Ultrasonic discs make fog in an open polypropylene trough, and they need 30 mm of liquid over them while a pump feeds the trough with 1.5 l/min. This wall closes one end of the trough and lets the surplus fall back into the tank below. Inside, the trough is 92 mm wide with 5 mm radii at its floor; the lid lies 136 mm above that floor, and the disc faces are 25 mm above it. The fog head's 5 mm lead must also leave at this end, above the water. The liquid is mildly corrosive disinfectant. One is needed for each of 150 robots a year.

The sill's height does the work here. Over a 56 mm wide opening, 1.5 l/min (25 × 10⁻⁶ m³/s) stands (25 × 10⁻⁶ / (1.84 × 0.056))^(2/3) = 3.9 mm high. The sill therefore goes 51 mm above the floor: 51 + 4 − 25 = 30 mm over the discs.

The opening is 22 mm high, which leaves 18 mm above the running water for the lead.

I laser-cut the wall from 4 mm polypropylene, so that it can be hot-air welded to the trough and resists the disinfectant. It is 92 × 136 mm and reaches the lid. Its two lower corners have 5 mm radii to follow the trough's bends, so there is no gap for the weld to bridge. The opening's corners are rounded to 4 mm.

CAD program (CadQuery, mm):

```python
"""Tray weir, drawn lying flat: y is the height above the trough's floor, z runs through the wall's thickness."""

import cadquery as cq

TRAY_W = 100
TRAY_H = 140
TRAY_T = 4
TRAY_R = 5
OVERFLOW = 51
window = True

wall = (
    cq.Workplane("XY")
    .box(TRAY_W - 2 * TRAY_T, TRAY_H - TRAY_T, TRAY_T, centered=(True, False, False))
    .edges("|Z")
    .edges("<Y")
    .fillet(TRAY_R)
)
if window:  # its sill sets the depth over the discs
    wall = wall.cut(
        cq.Workplane("XY", origin=(0, OVERFLOW, 0))
        .box(56, 22, TRAY_T, centered=(True, False, False))
        .edges("|Z")
        .fillet(4)
    )

result = wall
```
